- Job: fixed foot of a floor-mounted robot arm; it carries the turning turret and houses the cable connections. 300 a year.
- Datum: turning axis (Z) and underside; Y points to the rear.
- Below: four 140 mm pads, 25 thick, at (±185, ±185), on a floor plate with M20 threads at (±209, ±161) and (±161, ±209), and 16 mm dowels at (185, 185) and (-185, -185).
- Above: a reducer with a 370 mm pilot, 44 deep. Its flange sits at Z 228, with 24 M12 on a 402 circle.
- Centre: a 100 mm cable tube turns in a 120 x 12 lip seal.
- Rear: a 466 x 230 connector panel at Y 400, centred at Z 128.
- Harness: its bracket sits inside the rear box, on the wall at Y 264, with two M8 at X ±24, Z 169. A 430 mm cover, 3 thick, closes the underside at Z 21, with six M6 on a 416 circle.
- Rear top: a stop slide, 50 wide, swings 11 degrees each way at radius 330, from Z 205 up. It strikes a 110 mm long crush tube at either end with 100 kN.
- Loads: up to 20 kN m tilt in any direction, 10 kN weight, 7.8 kN m about Z from the drive, and 33 kN m when the slide strikes a crush tube.
- Indoors, wood dust.

A round seat, a cable box and a curved slot in one stiff piece call for a casting. At 300 a year that means ductile iron in sand, on one main core and a second for the slot.

The tower is 432 mm across at the top with walls of about 20. Its modulus is near 2.5 million mm³ before openings, so 20 kN m make only 8 MPa. The reducer's threads, not strength, set the rim: it is 31 mm wide outside the 370 pilot.

The foot is 502 mm square and 42 thick. Tilt along a diagonal is worst: it puts 20/0.523 = 38 kN on one pad's two bolts, 19 kN each. A relief 180 mm wide and 12 deep runs under the middle.

A window joins tower and rear box, so the harness can pass from the centre to the panel. The slot's closed ends take the crush tubes' thrust, and its top is milled for a bolted cover. Seats have 4 mm of stock and are milled from three sides.

The model, in CadQuery:

```python
"""Base."""

import math
import cadquery as cq

STOCK = 4  # machining allowance on castings; where a cut face runs out into their skin, the edge is broken by hand before painting
DRAFT = 1.5
LEAD_IN = 0.8  # chamfer at the mouth of a milled seat
SMALL_DOWEL_D, FOOT_DOWEL_D = 6, 16  # ISO 2338
PITCH = {3: 0.5, 4: 0.7, 5: 0.8, 6: 1, 8: 1.25, 10: 1.5, 12: 1.75, 16: 2, 20: 2.5}
CLEARANCE = {3: 3.4, 4: 4.5, 5: 5.5, 6: 6.6, 8: 9, 10: 11, 12: 13.5, 16: 17.5, 20: 22}  # ISO 273
DRILL_POINT = 118


def sin(degrees):
    return math.sin(math.radians(degrees))


def cos(degrees):
    return math.cos(math.radians(degrees))


def tan(degrees):
    return math.tan(math.radians(degrees))


def spots(d, angles):
    return tuple((d / 2 * cos(a), d / 2 * sin(a)) for a in angles)


def ring(d, count, first=0):
    return spots(d, [first + 360 * k / count for k in range(count)])


def corners(x, y):
    return tuple((i * x, j * y) for i in (1, -1) for j in (1, -1))


def face(way, x=0, y=0, z=0):
    """The plane through a point that looks along "+X", "-Y" and so on."""
    normal = tuple(int(way[0] + "1") * (way[1] == axis) for axis in "XYZ")
    return cq.Plane((x, y, z), (0, 1, 0) if way[1] == "X" else (1, 0, 0), normal)


CENTRE = ((0, 0),)

J1_SPIGOT_D, J1_CASE_AT, J1_CASE_M = 370, ring(402, 24, 7.5), 12
PAD_AT = 185
FOOT_BOLT_OFFSET = 24
FOOT_BOLTS = tuple(p for s in (1, -1) for p in corners(PAD_AT + s * FOOT_BOLT_OFFSET, PAD_AT - s * FOOT_BOLT_OFFSET))
FOOT_DOWELS = ((PAD_AT, PAD_AT), (-PAD_AT, -PAD_AT))
FOOT_W, FOOT_T, FOOT_R = 502, 42, 40
RELIEF_W, RELIEF_H = 180, 12
BOTTOM_D, BOTTOM_Z, BOTTOM_SCREWS = 430, 21, spots(416, (0, 52, 128, 180, 232, 308))  # the cover under the harness
TOWER_D, TOWER_BORE, BASE_TOP = 432, 392, 228
DECK_UNDER, DECK_TOP = 158, 178
NAME_PAD_W, NAME_PAD_H, NAME_PAD_OUT = 244, 186, 234
BOX_FRONT, BOX_BACK, BOX_H, BOX_WALL = 244, 400, 257, 20
BOX_INSIDE, BASE_BRACKET_TOP = BOX_FRONT + BOX_WALL, 184
PANEL_W, PANEL_H, PANEL_Z = 466, 230, 128
PANEL_SCREWS = (*corners(222, 104), *corners(74, 104))
OVERRUN = 2  # degrees from the end of a range to its stop
CRUSH_TUBE = 96
CRUSH_FOOT = 14
CRUSH_L = CRUSH_FOOT + CRUSH_TUBE
J1_DOG_W = 50
SLIDE_R = 330
SLIDE_L = 96
SLIDE_W = 50
SLIDE_PLAY = 1.5
TOOTH_L = 52
SLIDE_SWING = round(math.degrees((J1_DOG_W + TOOTH_L) / 2 / SLIDE_R)) + OVERRUN
SLOT_FLOOR = 205
SLOT_TOP = 258
SLOT_W = 58
SLOT_WALL = 24
SLOT_UNDER = 189
SLOT_INNER = SLIDE_R - SLIDE_W / 2 - SLIDE_PLAY
SLOT_OUTER = SLOT_INNER + SLOT_W
BOX_MIDDLE, SLOT_PAD_L, SLOT_PAD_W = (BOX_BACK - 8 + BOX_FRONT) / 2, 468, 134
BASE_BRACKET_HOLES = [(24, 15), (-24, 15)]  # across, along


def turned(outline):
    """Revolves (diameter, height) points about Z; a third number rounds that corner."""
    profile = cq.Sketch().polygon([(p[0] / 2, p[1]) for p in [*outline, outline[0]]])
    for d, z, *radius in outline:
        if radius:
            corner = cq.selectors.NearestToPointSelector((d / 2, z, 0))
            profile = profile.vertices(corner).fillet(radius[0]).reset()
    return cq.Workplane("XZ").placeSketch(profile).revolve(360, (0, 0, 0), (0, 1, 0))


def block(on, length, width, radius, height, taper=0):
    outline = cq.Sketch().rect(length, width).vertices().fillet(radius)
    return on.placeSketch(outline).extrude(height, taper=taper)


def over(points):
    """Points as seen from the other side of their plane."""
    return tuple((u, -v) for u, v in points)


def drilled(on, at, d, depth, steps=()):
    """Drills with a pointed end, under any wider (diameter, depth) steps."""
    outline = [(0, -depth - d / 2 / tan(DRILL_POINT / 2)), (d, -depth)]
    for wide, low in steps:
        outline += [(outline[-1][0], -low), (wide, -low)]
    outline += [(outline[-1][0], 0), (0, 0)]
    return cq.Workplane(on).pushPoints(at).eachpoint(turned(outline).val(), True)


def tapped(on, at, m, thread, pitch=None, depth=None):
    pitch = pitch or PITCH[m]
    return drilled(on, at, round(m - pitch + 0.01, 1), depth or thread + 3 * pitch, [(m, thread)])


def fit(d, height, z):
    """A milled round with a chamfered mouth."""
    return turned([(0, 0), (d, 0), (d, height - LEAD_IN), (d + 2 * LEAD_IN + 0.2, height + 0.1), (0, height + 0.1)]).translate((0, 0, z))


def flat(length, width, height, y, z):
    """A face-milled flat."""
    return cq.Workplane("XY", origin=(0, y, z)).box(length, width, height, centered=(True, True, False))


def past_swing(s, radius, run=0):
    """A place on the tangent at either end of the stop slide's swing."""
    return s * (radius * sin(SLIDE_SWING) + run * cos(SLIDE_SWING)), radius * cos(SLIDE_SWING) - run * sin(SLIDE_SWING)


SLOT_RUN = SLIDE_L / 2 + CRUSH_L
SLOT_SCREWS = [p for r in (SLOT_INNER - SLOT_WALL / 2, SLOT_OUTER + SLOT_WALL / 2) for p in (*spots(2 * r, (78, 86, 94, 102)), past_swing(1, r, 90), past_swing(-1, r, 90))]


def track(inner, outer, run, corner, z, height):
    """A band round J1 over the slide's swing, which runs on straight at both ends."""
    return (
        cq.Workplane("XY", origin=(0, 0, z))
        .moveTo(*past_swing(-1, inner, run))
        .lineTo(*past_swing(-1, inner))
        .threePointArc((0, inner), past_swing(1, inner))
        .lineTo(*past_swing(1, inner, run))
        .lineTo(*past_swing(1, outer, run))
        .lineTo(*past_swing(1, outer))
        .threePointArc((0, outer), past_swing(-1, outer))
        .lineTo(*past_swing(-1, outer, run))
        .close()
        .extrude(height)
        .edges("|Z")
        .filter(lambda e: abs(e.Center().x) > run)
        .fillet(corner)
    )


def base_skin():
    foot = block(cq.Workplane("XY", origin=(0, 0, -STOCK)), FOOT_W, FOOT_W, FOOT_R, FOOT_T + STOCK, DRAFT)
    foot = foot.faces(">Z").edges().fillet(5)
    tower = turned([(0, 0), (TOWER_D + 12, 0), (TOWER_D, BASE_TOP + STOCK), (0, BASE_TOP + STOCK)])
    tower_root = cq.selectors.BoxSelector((-230, -230, FOOT_T - 1), (230, 230, FOOT_T + 1), boundingbox=True)
    skin = foot.union(tower).edges(tower_root).fillet(12)

    pad = (
        cq.Sketch()
        .polygon([
            (-NAME_PAD_W / 2 - 4, 0),
            (NAME_PAD_W / 2 + 4, 0),
            (NAME_PAD_W / 2, NAME_PAD_H),
            (-NAME_PAD_W / 2, NAME_PAD_H),
            (-NAME_PAD_W / 2 - 4, 0),
        ])
        .vertices(">Y")
        .fillet(28)
    )
    name_pad = cq.Workplane("XZ", origin=(0, 70 - NAME_PAD_OUT, 0)).placeSketch(pad).extrude(70).faces("<Y").edges().fillet(6)

    neck = block(cq.Workplane("XY", origin=(0, 200, -STOCK)), 256, 160, 10, 205 + STOCK, DRAFT)
    neck = neck.faces(">Z").edges().fillet(4)
    box = block(cq.Workplane("XY", origin=(0, BOX_MIDDLE, -STOCK)), FOOT_W + 2, BOX_BACK - 8 - BOX_FRONT, 15, BOX_H + STOCK, DRAFT)
    box = box.faces(">Z").edges().fillet(6)
    panel = block(cq.Workplane("XZ", origin=(0, BOX_BACK + STOCK, PANEL_Z)), PANEL_W, PANEL_H, 10, 30 + STOCK)
    slot_pad = block(cq.Workplane("XY", origin=(0, BOX_MIDDLE + 1, BOX_H - 16)), SLOT_PAD_L + 2, SLOT_PAD_W + 3, 12, SLOT_TOP + STOCK - BOX_H + 16, DRAFT)
    return skin.union(name_pad).union(neck).union(box).union(panel).union(slot_pad)


def base_rooms():
    pilot = J1_SPIGOT_D - 2 * STOCK
    core = turned([
        (0, -20),
        (BOTTOM_D + 8, -20),
        (BOTTOM_D + 8, BOTTOM_Z - STOCK, 2),
        (TOWER_BORE + 4, BOTTOM_Z - STOCK),
        (TOWER_BORE, DECK_UNDER, 14),
        (104, DECK_UNDER),
        (104, DECK_TOP + STOCK),
        (pilot, DECK_TOP + STOCK, 3),
        (pilot, BASE_TOP + 20),
        (0, BASE_TOP + 20),
    ])
    passage = block(cq.Workplane("XZ", origin=(0, BOX_FRONT + 40, 92)), 220, 116, 20, BOX_FRONT + 40 - 120)
    inside = block(
        cq.Workplane("XZ", origin=(0, BOX_BACK - 30, PANEL_Z)),
        FOOT_W - 2 * BOX_WALL - 10, BOX_H - 2 * BOX_WALL - 13, 24, BOX_BACK - 30 - BOX_INSIDE,
    )
    inside = inside.faces("<Y").edges().fillet(8)
    window = block(cq.Workplane("XZ", origin=(0, BOX_BACK + 25, PANEL_Z)), PANEL_W - 44, PANEL_H - 44, 20, 56)
    behind_name = block(cq.Workplane("XZ", origin=(0, -120, 95)), NAME_PAD_W - 50, 116, 20, NAME_PAD_OUT - 20 - 120)
    behind_name = behind_name.faces("<Y").edges().fillet(10)
    trough = track(SLOT_INNER - 50, SLOT_OUTER + 16, SLOT_RUN + 30, 3, SLOT_UNDER, BOX_H - SLOT_UNDER)
    slot = track(SLOT_INNER, SLOT_OUTER, SLOT_RUN, 3, SLOT_FLOOR, SLOT_TOP - SLOT_FLOOR + 20)
    return core.union(passage).union(inside).union(window).union(behind_name).cut(trough).union(slot)


def make_base():
    base = base_skin().cut(base_rooms())

    # foot, relief and cover ledge
    base = base.cut(flat(520, 730, STOCK, 70, -STOCK))
    base = base.cut(flat(RELIEF_W, 730, RELIEF_H, 70, 0))
    base = base.cut(cq.Workplane("XY", origin=(0, 0, BOTTOM_Z)).circle((BOTTOM_D + 3) / 2).extrude(-STOCK - 2))
    base = base.cut(tapped(face("-Z", z=BOTTOM_Z), BOTTOM_SCREWS, 6, 12))

    # foot dowels and bolts
    base = base.cut(drilled(face("-Z"), over(FOOT_DOWELS), FOOT_DOWEL_D, FOOT_T + 1))
    base = base.cut(drilled(face("-Z"), FOOT_BOLTS, CLEARANCE[20], FOOT_T + 1))
    base = base.cut(cq.Workplane("XY", origin=(0, 0, FOOT_T - 2)).pushPoints(FOOT_BOLTS).circle(20).extrude(4))

    # reducer face, pilot, seal seat and screws
    base = base.cut(cq.Workplane("XY", origin=(0, 0, BASE_TOP)).circle((TOWER_D + 10) / 2).extrude(STOCK + 1))
    base = base.cut(fit(J1_SPIGOT_D, BASE_TOP - DECK_TOP, DECK_TOP))
    base = base.cut(fit(120, 13, DECK_TOP - 13))
    base = base.cut(tapped(face("+Z", z=BASE_TOP), J1_CASE_AT, J1_CASE_M, 26))

    # panel face and screws, bracket screws
    base = base.cut(cq.Workplane("XZ", origin=(0, BOX_BACK, PANEL_Z)).rect(PANEL_W + 90, PANEL_H + 30).extrude(-STOCK))
    base = base.cut(tapped(face("+Y", 0, BOX_BACK, PANEL_Z), PANEL_SCREWS, 6, 14))
    base = base.cut(tapped(face("+Y", 0, BOX_INSIDE, BASE_BRACKET_TOP), BASE_BRACKET_HOLES, 8, 16))

    # slot face and screws
    base = base.cut(flat(SLOT_PAD_L + 90, SLOT_PAD_W + 10, STOCK, BOX_MIDDLE, SLOT_TOP))
    base = base.cut(tapped(face("+Z", z=SLOT_TOP), SLOT_SCREWS, 12, 23))

    # J1 drain
    base = base.cut(tapped(face("-X", -TOWER_D / 2 - 2, 0, DECK_TOP + 5), CENTRE, 10, 14, 1, depth=36))
    # An axis is at zero when a two-pin gauge drops into this hole and into its fellow on the next link.
    return base.cut(drilled(face("-X", -TOWER_D / 2 - 1, 0, BASE_TOP - 16), CENTRE, SMALL_DOWEL_D, 9))


result = make_base()
```
